Design the outer half of a prosthetic middle finger, which a tendon curls and a rubber bar opens again. All sizes start from its joint axis; angles run from the neighbouring link toward the palm side.

- The link offers a tongue 7.5 mm wide, with a hub of 5.5 mm radius and a lip of 11.5 mm radius that ends at 140° when open. Beside it are hollows of 12.1 mm radius.
- The tongue has pockets 2 mm deep on both sides, running 60° past the lip's end.
- Swing: 80°, closing against the link's shoulder at 22°. On the back of the hand the link's shoulders end at −110°.
- The bar is 6.5 × 3 mm, lies at −27° and must be held at both ends. Its tail is 7.2 mm wide, to be squeezed in so that the bar can't slide out.
- The tendon, 0.8 mm thick, leaves the link at radius 8.6 mm, 22°. It pulls up to 136 N, ends here, and must be retied from outside.
- The fingertip lies about 60 mm from the axis and may be knocked backward with 30 N.
- Yearly need: 100, in varying sizes.

The tongue calls for a fork: a slot of 8.1 mm between round cheeks of 11.5 mm radius, which leaves 0.6 mm in the hollows. A bearing of 5.8 mm radius takes the hub, and a horn on each cheek carries it 60° past the ledge, where the tendon's pull presses. Windows of 6.7 × 3.2 mm let the bar slide in and then hold its ends.

PLA printed on the nail puts the bearing face upward and the layers along the fingertip. It needs no tooling, which suits varying sizes.

The tendon comes through a 2 mm channel to a pocket of 5 × 7 mm, open on the palm side, and is tied round a 3 mm post across it. With both ends built in, the post bends at 136 × 5 / 8 / 2.65 = 32 MPa, and the layers run along it. The open pocket keeps the knot within reach.

The part in CadQuery (millimetres):

```python
"""Middle tip. The origin is on the finger's knuckle axis, with x to the wrist and z to the back of the hand; the tip's own joint axis lies at x = -48, z = -9."""

from math import cos, dist, hypot, radians, sin, tan
import cadquery as cq

SEAM = 0.6  # round the cheeks and the tongue's lip
SIDE_PLAY = 0.3  # beside the tongue
HUB_R, HUB_PLAY = 5.5, 0.3  # the play is under SEAM, so that the tendon's pull bears on the small, greased hub and the cheeks don't drag
CRADLE, HORN_W, HORN_H = 60, 2, 5.5  # a horn on each cheek carries the hub's bearing so many degrees past the ledge, beyond the line of the tendon's pull
BAR_W, BAR_H, KEY_L = 6.5, 3, 2.2
BAR_PLAY = 0.2
WINDOW = (BAR_W + BAR_PLAY, BAR_H + BAR_PLAY)  # the soaped bar slides through
LEAD_IN = 0.4

# The tip's joint. Angles run from the tongue's own link toward the palm side.
CHEEK = 11.5  # radius of the fork's cheeks
LIP = 11.5  # radius of the tongue's end
AT = (-48, -9)  # x and z of the axis in the digit
SWING = 80
TONGUE = 7.5
WINDOW_TURN = -27
BACK = -110  # where the link's shoulders end on the back of the hand
SHOULDER = 22  # where they end on the palm side; the fork begins one swing further on
LEDGE = 140  # where the lip lands when the digit is open
CORD = 8.6  # radius at which the tendon leaves each piece
TWIST = 5.8  # free length of the bar on each side of the seat
WAIST = 3  # the bar's width along them

KNOT = (-71, -42, -15)  # x and z of the post that the tendon is tied to, and the angle at which its pocket opens
# control sections of the skin: x and z on the back, x and z on the pad, width
ROWS = (
    (22, 22, 22, -15, 24), (9, 24, 9, -14, 24), (-5, 19, -4, -14, 23), (-22, 12, -18, -13, 21), (-36, 5, -31, -16, 19), (-49, 0, -41, -19, 19), (-55, -2, -45, -19, 19),
    (-63, -12, -50, -26, 19), (-74, -22, -59, -32, 18), (-78, -25, -64, -33, 18), (-79, -30, -63, -36, 18), (-85, -52, -69, -56, 18), (-87, -58, -74, -61, 12))
FULL = 1.03  # 1 makes the sections ellipses
NAIL_AT, NAIL_W, NAIL_DEEP, NAIL_FLANK = 0.25, 0.5, 2.8, 30  # the notch under each nail's edge; NAIL_AT is a share of the tip's height
CHANNEL_D = 2
BEND_R = 6
MOUTH_R, MOUTH_TURN = 5, 35  # each channel ends in a trumpet
KNOT_L, KNOT_W, KNOT_R, POST_D = 7, 5, 1.5, 3  # the pocket in each tip, and the post across it


def faired(cage, t):
    """The section at t along a cubic B-spline through a cage of control sections."""
    spans = len(cage) - 3
    k = min(int(t), spans - 1)
    knot = lambda i: min(max(i, 0), spans)
    rings = cage[k:k + 4]
    for step in (1, 2, 3):
        shares = [(t - knot(k + i + step - 3)) / (knot(k + i + 1) - knot(k + i + step - 3)) for i in range(4 - step)]
        rings = [[tuple(u + (v - u) * s for u, v in zip(p, q)) for p, q in zip(a, b)] for a, b, s in zip(rings, rings[1:], shares)]
    return rings[0]


def sections(cage, short=0.0, count=60, fine=300):
    """Sections at even steps, since a loft through uneven ones bulges."""
    step = (len(cage) - 3 - short) / fine
    rings = [faired(cage, i * step) for i in range(fine + 1)]
    run = [0.0]
    for a, b in zip(rings, rings[1:]):
        run.append(run[-1] + sum(map(dist, a, b)))
    even, i = [], 0
    for k in range(count):
        s = run[-1] * k / (count - 1)
        while i < fine - 1 and run[i + 1] <= s:
            i += 1
        even.append(faired(cage, (i + (s - run[i]) / (run[i + 1] - run[i])) * step))
    return even


def ring_wire(ring):
    """A closed, uniform cubic B-spline round eight control points, in four edges."""
    points, edges = [cq.Vector(*p) for p in ring * 2], []
    for k in (0, 2, 4, 6):
        p = points[k:k + 5]
        through = [(p[i] + p[i + 1] * 4 + p[i + 2]) * (1 / 6) for i in range(3)]
        tangents = [(p[2] - p[0]) * 0.5, (p[4] - p[2]) * 0.5]
        edges.append(cq.Edge.makeSpline(through, tangents=tangents, parameters=[0.0, 1.0, 2.0], scale=False))
    return cq.Wire.assembleEdges(edges)


def digit_skin(rows, full):
    """A whole finger or thumb, closed by a dome."""
    size = 6 / (4 + 2 * full * cos(radians(45)))
    cage = []
    for xb, zb, xp, zp, width in rows:
        centre = cq.Vector((xb + xp) / 2, 0, (zb + zp) / 2)
        up, across = cq.Vector((xb - xp) / 2, 0, (zb - zp) / 2), cq.Vector(0, width / 2, 0)
        cage.append([centre + (across * cos(radians(a)) + up * sin(radians(a))) * (size * (full if a % 90 else 1)) for a in range(315, -45, -45)])
    cage.append([centre + (p - centre) * 0.02 for p in cage[-1]])
    rings = sections([[p.toTuple() for p in ring] for ring in cage], short=0.04)
    return cq.Workplane(obj=cq.Solid.makeLoft([ring_wire(ring) for ring in rings]))


# Square to the axis, with x toward the tongue's link and y toward the palm side.
JOINT_PLANE = cq.Plane(origin=(AT[0], 0, AT[1]), xDir=(1, 0, 0), normal=(0, 1, 0))


def at_joint(offset=0, turn=0):
    return cq.Workplane(JOINT_PLANE).transformed(rotate=(0, 0, turn), offset=(0, 0, offset))


def polar(radius, angle):
    return radius * cos(radians(angle)), radius * sin(radians(angle))


def fan(radius, start, end, offset=0):
    return (
        at_joint(offset)
        .lineTo(*polar(radius, start))
        .threePointArc(polar(radius, (start + end) / 2), polar(radius, end))
        .close()
    )


def horns():
    """One on each cheek, from the ledge round the hub."""
    inside, thick = TONGUE / 2 - HORN_W + SIDE_PLAY, HORN_W + 2 * SIDE_PLAY
    return (
        fan(2 * LIP, LEDGE - 2, LEDGE + CRADLE, inside).extrude(thick)
        .intersect(at_joint(inside, LEDGE).rect(2 * (LIP + 2 * SEAM), 2 * HORN_H).extrude(thick))
        .cut(at_joint(inside).circle(HUB_R + HUB_PLAY).extrude(thick))
        .mirror("XZ", union=True)
    )


def fork_slot(reach):
    """The slot between a fork's cheeks, with the ledge for the lip, the hub's bearing and the bores in which the bar twists."""
    half = TONGUE / 2 + SIDE_PLAY
    # leads the bar into the far window
    lead = (
        at_joint(-(half + LEAD_IN), WINDOW_TURN)
        .rect(*WINDOW)
        .workplane(offset=LEAD_IN)
        .rect(WINDOW[0] + 2 * LEAD_IN, WINDOW[1] + 2 * LEAD_IN)
        .loft(ruled=True)
    )
    return (
        fan(reach, BACK - 2, SHOULDER + SWING).extrude(half, both=True)
        .union(fan(LIP + SEAM, LEDGE, BACK + 360).extrude(half, both=True))
        .union(at_joint().circle(HUB_R + HUB_PLAY).extrude(half, both=True))
        .cut(horns())
        .union(at_joint().circle(hypot(WAIST, BAR_H) / 2 + BAR_PLAY).extrude(KEY_L / 2 + TWIST, both=True))
        .union(lead)
    )


def cheek_waste(reach, y):
    """What lies outside a fork's round cheeks, with the wedge that lets the joint close."""
    return (
        fan(reach, BACK - 2, SHOULDER + SWING).extrude(y, both=True)
        .cut(at_joint().circle(CHEEK).extrude(y, both=True))
    )


def trumpet(at, toward, throat, past=2):
    """A rounded mouth, over which the cord turns."""
    depth, rim = MOUTH_R * sin(radians(MOUTH_TURN)), throat + MOUTH_R * (1 - cos(radians(MOUTH_TURN)))
    half_turn = radians(MOUTH_TURN / 2)
    across = cq.Vector(0, 1, 0)
    return (
        cq.Workplane(cq.Plane(at, xDir=across, normal=across.cross(toward)))
        .moveTo(throat, -depth)
        .threePointArc((throat + MOUTH_R * (1 - cos(half_turn)), -depth + MOUTH_R * sin(half_turn)), (rim, 0))
        .lineTo(rim, past)
        .lineTo(0, past)
        .lineTo(0, -depth)
        .close()
        .revolve(360, (0, 0), (0, 1))
    )


def channel(start, bend, end, past=1.5):
    """A cord's channel, with a trumpet at each mouth."""
    out, back = (start - bend).normalized(), (end - bend).normalized()
    first, last = start + out * past, end + back * past
    way = cq.Wire.makePolygon([first, bend, last]).fillet(BEND_R)
    return (
        cq.Workplane(cq.Plane(first, xDir=(0, 1, 0), normal=bend - first))
        .circle(CHANNEL_D / 2)
        .sweep(way)
        .union(trumpet(start, out, CHANNEL_D / 2 - 0.1))
        .union(trumpet(end, back, CHANNEL_D / 2 - 0.1))
    )


def tip_route():
    xb, zb, xp, zp, _ = ROWS[9]
    start = JOINT_PLANE.toWorldCoords(polar(CORD, SHOULDER + SWING))  # where the tendon leaves the fork
    return start, cq.Vector((xb + 2 * xp) / 3, 0, (zb + 2 * zp) / 3 + 2), cq.Vector(KNOT[0], 0, KNOT[1])


xb, zb, xp, zp, width = ROWS[-1]
x, z, opens = KNOT

pocket = (
    cq.Workplane(cq.Plane((x, 0, z), xDir=(0, 1, 0), normal=(cos(radians(opens)), 0, sin(radians(opens)))))
    .workplane(offset=-POST_D)
    .placeSketch(cq.Sketch().rect(KNOT_W, KNOT_L).vertices().fillet(KNOT_R))
    .extrude(14)
)
post = (
    cq.Workplane("XZ", origin=(x, 0, z))
    .circle(POST_D / 2)
    .extrude(KNOT_W / 2 + LEAD_IN, both=True)
)
nail = (
    cq.Workplane(cq.Plane((xb + (xp - xb) * NAIL_AT, 0, zb + (zp - zb) * NAIL_AT), xDir=(xp - xb, 0, zp - zb), normal=(0, 1, 0)))
    .polyline([(0, -NAIL_DEEP), (NAIL_W, -NAIL_DEEP), (NAIL_W + 2 * NAIL_DEEP * tan(radians(NAIL_FLANK)), NAIL_DEEP), (0, NAIL_DEEP)])
    .close()
    .extrude(width, both=True)
)

result = (
    digit_skin(ROWS, FULL)
    .cut(cheek_waste(110, 25))
    .cut(fork_slot(30))
    .cut(at_joint(turn=WINDOW_TURN).rect(*WINDOW).extrude(20, both=True))  # the bar's way through the fork
    .cut(channel(*tip_route()))
    .cut(pocket)
    .union(post)
    .cut(nail)
)
```
